This closes the front of a robot hull and holds a forward-looking camera and a lamp, both M12 barrels 18 mm long. It meets stairs, grit and splashes. Build 20 a year.

Datum is the front axle: x forward, y up, z across. Two side frames, z = 101 to 107 each side, have a 47 mm radius nose, then a face sloping back at 41 degrees to y = 120. Their M3 threads, square to the slope, are at (15.7, 48.6) and (-48.4, 104.4), z = ±104. A cross bar's face, 10 mm wide, is centred at (34.2, 30.8), facing 42 degrees up, with M3 threads at z = ±42 and ±68.

The lid ends at x = -70, lies there on a gasket 12 mm wide and squeezed to 2 mm, and needs M3 threads at x = -76, y = 120, z = 0 and ±52. The floor sheet's inner face rises at 36 degrees through (36.5, -18), with M3 screws there at z = ±15. The sheet is 2.5 mm thick, and its inner face ends at (42.4, -13.7).

The shape has a round nose, a slope, a camera recess and fixings facing several ways. At 20 a year, printing it in PA12 needs no mould and makes it in one piece. It is painted black.

The skin is 3 mm and wraps over the frames' edges to their full 214 mm width. The camera and lamp sit in 12.3 mm holes at y = 101, z = ±28, in the back wall of a recess. That keeps their lenses behind the slope, away from stair edges. The recess is 114 mm wide at the back and flares 9 degrees a side to open the view.

A ledge under the lid's end holds three heat-set inserts in 9 mm bosses. A lip behind the floor sheet, 42 mm wide, holds two more. The bar's face lies 1 mm below the skin, so a pad fills the gap and the screws don't bend the cover. Screw holes are 3.8 mm, which allows for print error. The cover is bedded in a sealant that stays soft. It also fills the seam at the floor sheet's end, 0.6 to 0.8 mm wide, against splashes.

CAD program (CadQuery, mm):

```python
"""Nose cover."""

import math
import cadquery as cq


def polar(radius, degrees, about=(0, 0)):
    return about[0] + radius * math.cos(math.radians(degrees)), about[1] + radius * math.sin(math.radians(degrees))


AXLE_X = 200  # half the wheelbase
FRAME_IN = 101  # station of the side frame's inner face
FRAME_T = 6
FRAME_R = 47  # round the axles
FRAME_TOP = 120
FRAME_OUT = FRAME_IN + FRAME_T
COVER_T = 3
BELLY_T = 2.5  # thickness of the floor sheet
SEAM = 0.6  # where a printed cover meets metal
COVER_HOLE = 3.8  # for M3, with room for the print
DECK_X = 130  # half length
SLOPE_NORMAL = 49  # degrees above the horizontal
CHIN_ANGLE = 36  # the belly's upturned ends
CHIN_R = 38.5  # from the axle
CHIN_END = 26.2
RECESS_BACK = -62  # the cameras' recess, from the axle
RECESS_FLOOR = 82
RECESS_W = 114
RECESS_FLARE = 9  # degrees
RECESS_R = 5
LEDGE_L = 12  # under the deck's end
LEDGE_T = 5
LEDGE_SCREWS = [(DECK_X - LEDGE_L / 2, z) for z in (-52, 0, 52)]
LEDGE_BOSS = 9  # wide and deep
EYE_Y = 101  # camera and lamp
EYE_Z = 28
EYE_HOLE = 12.3
BAR = 10  # square cross members
BAR_HOLES = (-68, -42, 42, 68)
NOSE_BAR_R = 41
NOSE_BAR_ANGLE = 42
SLOPE_SCREWS = (20, 105)
CHIN_SCREW_T = 19
CHIN_SCREW_Z = 15
CHIN_LIP_W = 42


def facing(angle, at, z=0):
    """A workplane whose normal points out of a face, at an angle above the horizontal."""
    return cq.Workplane(cq.Plane(origin=(*at, z), xDir=(0, 0, 1), normal=(*polar(1, angle), 0)))


def slope_point(r, along):
    """A point on the nose's slope, from the axle: r out, and so far up from where the round ends."""
    return polar(along, SLOPE_NORMAL + 90, polar(r, SLOPE_NORMAL))


def chin_point(r, along):
    return polar(along, CHIN_ANGLE, polar(r, CHIN_ANGLE - 90))


def hull(r, top):
    """The front half of the hull, from the axle."""
    along = (top - slope_point(r, 0)[1]) / math.cos(math.radians(SLOPE_NORMAL))
    return (
        cq.Workplane("XY")
        .moveTo(-AXLE_X, top)
        .lineTo(*slope_point(r, along))
        .lineTo(*polar(r, SLOPE_NORMAL))
        .threePointArc(polar(r, 0), polar(r, -90))
        .lineTo(-AXLE_X, -r)
        .close()
        .extrude(FRAME_OUT, both=True)
    )


def recess(grow):
    reach = 70
    wide = RECESS_W / 2 + grow
    flared = wide + reach * math.tan(math.radians(RECESS_FLARE))
    back, front = RECESS_BACK - grow, RECESS_BACK + reach
    plan = (
        cq.Sketch()
        .polygon([(back, -wide), (front, -flared), (front, flared), (back, wide), (back, -wide)])
        .vertices("<X")
        .fillet(RECESS_R + grow)
        .reset()
    )
    return cq.Workplane("XZ", origin=(0, RECESS_FLOOR - grow, 0)).placeSketch(plan).extrude(-FRAME_TOP)


INSERT_D = 4
INSERT_L = 5.7
COVER_SCREWS = ([(slope_point(FRAME_R + COVER_T, along), SLOPE_NORMAL, side * (FRAME_IN + FRAME_T / 2)) for along in SLOPE_SCREWS for side in (1, -1)]
                + [(polar(FRAME_R + COVER_T - 0.2, NOSE_BAR_ANGLE), NOSE_BAR_ANGLE, z) for z in BAR_HOLES])

edge, inside = DECK_X + SEAM - AXLE_X, FRAME_IN - SEAM
envelope = hull(FRAME_R + COVER_T, FRAME_TOP + COVER_T)
room = hull(FRAME_R, FRAME_TOP).cut(recess(COVER_T))
cover = (
    cq.Workplane("XY")
    .polyline([(edge, 2 * FRAME_TOP), (edge, 0), chin_point(CHIN_R, 0), chin_point(CHIN_R, 2 * FRAME_R), (2 * FRAME_R, 2 * FRAME_TOP)])
    .close()
    .extrude(FRAME_OUT, both=True)
    .intersect(envelope)
    .cut(room)
)

# ledge for the deck's gasket
ledge = (
    cq.Workplane("XY", origin=(edge - LEDGE_L, FRAME_TOP - LEDGE_T, 0))
    .box(LEDGE_L + 5, LEDGE_T, 2 * inside, centered=(False, False, True))
)
ledge_screws = cq.Workplane("XZ", origin=(0, FRAME_TOP, 0)).pushPoints([(x - AXLE_X, z) for x, z in LEDGE_SCREWS])
cover = (
    cover.union(ledge)
    .union(ledge_screws.circle(LEDGE_BOSS / 2).extrude(LEDGE_BOSS))
)
ledge_holes = (
    cq.Workplane("XZ", origin=(0, FRAME_TOP, 0))
    .pushPoints([(x - AXLE_X, z) for x, z in LEDGE_SCREWS])
    .circle(INSERT_D / 2)
    .extrude(INSERT_L + 1.5)
)
cover = cover.cut(ledge_holes)

# lip behind the chin
lip = CHIN_R - BELLY_T
chin_lip = (
    cq.Workplane("XY")
    .polyline([chin_point(lip, 14), chin_point(lip - 9, 14), chin_point(lip - 9, 40), chin_point(CHIN_R, 29), chin_point(CHIN_R, CHIN_END + SEAM), chin_point(lip, CHIN_END + SEAM)])
    .close()
    .extrude(CHIN_LIP_W / 2, both=True)
)

# pad on the cross member
pad = (
    cq.Workplane("XY")
    .box(2, BAR, 2 * BAR_HOLES[-1] + 12, centered=(False, True, True))
    .translate((NOSE_BAR_R + BAR / 2, 0, 0))
    .rotate((0, 0, 0), (0, 0, 1), NOSE_BAR_ANGLE)
)
cover = cover.union(chin_lip).union(pad).cut(recess(0))

for at, angle, z in COVER_SCREWS:
    cover = cover.cut(facing(angle, at, z).circle(COVER_HOLE / 2).extrude(-(COVER_T + 1.5)))
    cover = cover.cut(facing(angle, at, z).circle(3.1).extrude(1))

chin_holes = (
    facing(CHIN_ANGLE - 90, chin_point(lip, CHIN_SCREW_T))
    .pushPoints([(CHIN_SCREW_Z, 0), (-CHIN_SCREW_Z, 0)])
    .circle(INSERT_D / 2)
    .extrude(-(INSERT_L + 1.5))
)
eyes = (
    cq.Workplane("YZ", origin=(RECESS_BACK, 0, 0))
    .pushPoints([(EYE_Y, EYE_Z), (EYE_Y, -EYE_Z)])
    .circle(EYE_HOLE / 2)
    .extrude(-COVER_T)
)
cover = cover.cut(chin_holes).cut(eyes)

result = cover
```
